A lined tub of wet grit turns on an upright shaft, and this part holds the shaft's bearings. It stands on a sheet tray over a steel deck, both with a 171 mm hole. Heights are from the tray's upper face.

- Two 30216 taper roller bearings (80 x 140 x 28.25, cup 22 wide): outer end faces at 12.5 and 183.5, cup backs toward each other.
- Three shaft seals 100 x 140 x 12: one from -3.5, two stacked from 189.5.
- Six M12 tapped holes in the deck on a 210 mm circle; a dam of 260 mm bore stands round them.
- A turning skirt of 176 mm bore comes down to 205.5, its roof at 223.5.
- An M6 grease fitting at 53.5, midway between two of the deck's holes, reached from the side through a hole in the dam.

Tub and fill press down with 7.9 kN. The grit's drag adds 1.4 kN sideways, 253 up. Liquid runs over the tray all day. We build 12 a year.

Both bearing seats must be in line, so I turn the housing in one piece from S235 hollow bar. A flange welded on afterwards could pull them out of true.

The cups and seals share an outside of 140 mm. One seat size, 139.96, therefore runs in from each end, tight on the cups. Between the seats the bore narrows to 125, which leaves 7.5 mm shoulders behind the cups. The upper shoulder takes the 7.9 kN.

The body is 170 mm outside, 15 mm of wall at the seats. Its top ends at 214.5, so the skirt laps it by 9 mm with a 3 mm gap all round, and water flung off the skirt falls outside the seals.

The flange is 240 x 20 with six 13.5 mm holes, and fits inside the dam. Below it a short 170 mm spigot centres the housing through the tray in the deck. The M6 port is drilled 30 deep, through the wall into the space between the bearings.

The model, in CadQuery:

```python
"""Tub bearing housing. Heights are from the floor; the tray's upper face lies at 571.5."""

import math
import cadquery as cq

CLEAR = {4: 4.5, 5: 5.5, 6: 6.6, 8: 9, 10: 11, 12: 13.5, 16: 17.5}
NIPPLE = 6
PAD_T = 20
DECK_TOP = 569
TUB_BEARING = (80, 140, 28.25, 22)  # 30216: bore, outside, width, width of the cup
TUB_LOW = 584
TUB_HIGH = 755
TRAY_T = 2.5
TRAY_FLOOR = DECK_TOP + TRAY_T
STANDPIPE = [(170, 566, TRAY_FLOOR), (240, TRAY_FLOOR, TRAY_FLOOR + PAD_T), (170, TRAY_FLOOR + PAD_T, 786)]
TUB_CUP_SEAT = TUB_BEARING[1] - 0.04  # N7
STANDPIPE_BORE = [(TUB_CUP_SEAT, STANDPIPE[0][1], TUB_LOW + TUB_BEARING[2]), (125, TUB_LOW + TUB_BEARING[2], TUB_HIGH - TUB_BEARING[2]), (TUB_CUP_SEAT, TUB_HIGH - TUB_BEARING[2], STANDPIPE[-1][2])]
STANDPIPE_PCD = 210
GREASE_PORT = (150, 625)
EDGE = 0.8  # chamfer on each corner that stands out


def polar(r, degrees):
    return r * math.cos(math.radians(degrees)), r * math.sin(math.radians(degrees))


def grease_port():
    degrees, z = GREASE_PORT
    return cq.Plane(
        origin=(*polar(STANDPIPE[-1][0] / 2, degrees), z),
        xDir=(0, 0, 1),
        normal=(*polar(1, degrees), 0),
    )


pipe_r, bottom, top = STANDPIPE[0][0] / 2, STANDPIPE[0][1], STANDPIPE[-1][2]
pad_r, pad_low, pad_high = STANDPIPE[1][0] / 2, STANDPIPE[1][1], STANDPIPE[1][2]
seat_r = TUB_CUP_SEAT / 2
bore_r, bore_low, bore_high = STANDPIPE_BORE[1][0] / 2, STANDPIPE_BORE[1][1], STANDPIPE_BORE[1][2]

# The half section of the turned piece about z: up the outside, down the bore
housing = (
    cq.Workplane("XZ")
    .polyline([
        (pipe_r - EDGE, bottom),
        (pipe_r, bottom + EDGE),
        (pipe_r, pad_low),
        (pad_r - EDGE, pad_low),
        (pad_r, pad_low + EDGE),
        (pad_r, pad_high - EDGE),
        (pad_r - EDGE, pad_high),
        (pipe_r, pad_high),
        (pipe_r, top - EDGE),
        (pipe_r - EDGE, top),
        (seat_r + EDGE, top),
        (seat_r, top - EDGE),
        (seat_r, bore_high),
        (bore_r + EDGE, bore_high),
        (bore_r, bore_high - EDGE),
        (bore_r, bore_low + EDGE),
        (bore_r + EDGE, bore_low),
        (seat_r, bore_low),
        (seat_r, bottom + EDGE),
        (seat_r + EDGE, bottom),
    ])
    .close()
    .revolve(360, (0, 0, 0), (0, 1, 0))
)

bolt_holes = (
    cq.Workplane("XY", origin=(0, 0, pad_high))
    .polarArray(STANDPIPE_PCD / 2, 0, 360, 6)
    .circle(CLEAR[12] / 2)
    .extrude(-PAD_T)
)
nipple_hole = cq.Workplane(grease_port()).circle(NIPPLE / 2).extrude(-30)

result = housing.cut(bolt_holes).cut(nipple_hole)
```
